- Rear end of a camera head that rolls on a fixed spindle; closes the head and carries its rear bearing.
- Datum: the joint face, z forward along the roll axis.
- Fork ahead: 74 mm round, 68 mm over side flats, opening 56 x 44 mm with 20 mm corners, seal in its face. M2.5 threads at ±27 mm across, ±18 mm up.
- Bearing 17 x 30 x 7, from -7.7 to -0.7. Seal 20 x 30 x 5, from -13 to -8. A fixed ring ends at -13.2.
- Motor plate: seats at z 2.2, 37 mm centring bore 1.7 mm deep, M3 screws at ±12 across, ±17.6 up.
- Fixed gear, 34 mm across, from 1.6. Clutch 21.5 mm to one side: 11 mm pinion from 1.5, 8.4 mm flange from -1, shaft from -1.8.
- Bearing load 1340 N; inside air 1.5 bar.
- Knocks, sewage. 200 a year.

Bearing, seal and motor plate must share one axis, so their seats are turned in 6061. Flats, screw holes and clutch room are milled afterwards, and the part is anodised.

Bearing and seal are both 30 mm outside, so one straight bore serves both. It is 29.99 mm, since the outer ring turns under the load and would creep in a loose seat. A rib with a 27 mm hole stops the bearing.

In front, a 36.97 mm register, 1.5 mm high, centres the motor plate. A 55.8 x 43.8 mm spigot enters the fork and takes side force off the screws. The fixed gear lies in a 35 mm recess. A side slot 13.4 mm wide and a 9 mm pocket down to z -2.2 clear the clutch.

Outside, the shape falls from 74 to 33 mm, which leaves 1.5 mm of wall round the seal. The four M2.5 heads sit in 5 mm counterbores.

The part in build123d (millimetres):

```python
"""Rear cone."""

import math
from build123d import *

X = Vector(1, 0, 0)
Z = Vector(0, 0, 1)
SIDES = (-1, 1)  # right, left
PITCH = {1.6: 0.35, 2: 0.4, 2.5: 0.45, 3: 0.5, 4: 0.7, 6: 1}  # ISO metric coarse
CLEAR = {1.6: 1.8, 2: 2.4, 2.5: 2.9, 3: 3.4, 4: 4.5, 6: 6.6}  # ISO 273 medium
DRILL_POINT = 140


def corners(a, b):
    return [(p * a, q * b) for p in SIDES for q in SIDES]


ROLL_BEARING = (17, 30, 7)
ROLL_SEATS = (-7.7, 10)
ROLL_RIB = 27
FINE = 0.5
ROLL_TEETH = 66
SMALL_TEETH = 20
ROLL_MOTOR_Y = FINE * (ROLL_TEETH + SMALL_TEETH) / 2
CONE_SPIGOT, REGISTER_D, REGISTER_H, GEAR_ROOM_D, GEAR_ROOM_FLOOR, CLUTCH_SLOT, CLUTCH_ROOM = 2.2, 37, 1.5, 35, 1, 13.4, (9, 3.2)
FRAME_SCREWS = corners(12, 17.6)
HEAD_R = 37
HEAD_FLAT = 34
HEAD_L = 103.5
CONE_END, CONE_END_D, CONE_RIM, CONE_SCREWS = -13, 33, -2.5, corners(27, 18)
ROOM = (56, 44, 20)


def half_section(*points):
    """The face that a turned shape is revolved from: corners (diameter, z); a third number chamfers that corner."""
    places, outline = [Vector(p[0] / 2, 0, p[1]) for p in points], []
    for k, (point, here) in enumerate(zip(points, places)):
        near = (places[k - 1], places[(k + 1) % len(places)])
        outline += [here + (other - here).normalized() * point[2] for other in near] if len(point) > 2 else [here]
    return Face(Wire.make_polygon(outline))


def holes(points, out, steps):
    """Holes at points on a face that looks toward out; steps are their (diameter, depth) from the mouth down."""
    tool = Solid.revolve(half_section((0, -steps[0][1]), *[(d, -deep) for d, deep in steps]), 360, Axis.Z)
    add([Plane(p, z_dir=out) * tool for p in points], mode=Mode.SUBTRACT)


def plain(d, depth, lead=0):
    return [(d + 2 * lead, 0), (d, lead)][not lead:] + [(d, depth), (0, depth)]


def drilled(d, depth, point=DRILL_POINT):
    return [(d, 0), (d, depth), (0, depth + d / 2 / math.tan(math.radians(point / 2)))]


def tapped(d, depth):
    core = d - PITCH[d]
    return [(d, 0), (d, depth), (core, depth)] + drilled(core, depth + 2 * PITCH[d])[1:]


def stepped(first, second):
    """One hole with a narrower one in its floor."""
    return first[:-1] + [(second[-2][0], first[-1][1])] + second[-2:]


def rounded(size, grow=0):
    with BuildSketch() as s:
        RectangleRounded(size[0] + 2 * grow, size[1] + 2 * grow, size[2] + grow)
    return s.face()


def level(z, x=0, up=1):
    return Plane((x, 0, z), x_dir=X, z_dir=up * Z)


def on(plane, points):
    return [plane.from_local_coords(p) for p in points]


ROLL_SEAT_D = ROLL_BEARING[1] - 0.01  # M7, as the outer rings turn under the load


def cone_blank():
    rib, register, top = ROLL_SEATS[0] + ROLL_BEARING[2], REGISTER_D - 0.03, CONE_SPIGOT + REGISTER_H
    with BuildPart() as p:
        revolve(half_section((ROLL_SEAT_D, CONE_END, 0.3), (CONE_END_D, CONE_END), (2 * HEAD_R, CONE_RIM), (2 * HEAD_R, CONE_SPIGOT), (register, CONE_SPIGOT), (register, top, 0.3), (GEAR_ROOM_D, top),
                             (GEAR_ROOM_D, GEAR_ROOM_FLOOR), (ROLL_RIB, GEAR_ROOM_FLOOR), (ROLL_RIB, rib), (ROLL_SEAT_D, rib)), Axis.Z)
    return p.part


def side_slot(s, width):
    """A slot from the roll axis out through side s."""
    return Pos(s * ROOM[0] / 2, 0) * rounded((ROOM[0], width, 1))


with BuildPart() as p:
    add(cone_blank())
    Box(2 * HEAD_FLAT, 3 * HEAD_R, HEAD_L, mode=Mode.INTERSECT)
    with BuildSketch():
        Circle(HEAD_R + 1)
        add(rounded(ROOM, -0.1), mode=Mode.SUBTRACT)  # spigot
    extrude(amount=CONE_SPIGOT, mode=Mode.SUBTRACT)
    holes(on(level(CONE_END), CONE_SCREWS), -Z, stepped(plain(5, -CONE_END - 2.2), plain(CLEAR[2.5], -CONE_END)))
    # Room for the roll motor's clutch
    extrude(level(GEAR_ROOM_FLOOR) * side_slot(1, CLUTCH_SLOT), CONE_SPIGOT + REGISTER_H, mode=Mode.SUBTRACT)
    holes([(ROLL_MOTOR_Y, 0, GEAR_ROOM_FLOOR)], Z, plain(*CLUTCH_ROOM))
    holes(on(level(CONE_SPIGOT), FRAME_SCREWS), Z, tapped(3, 7.5))

result = p.part
```
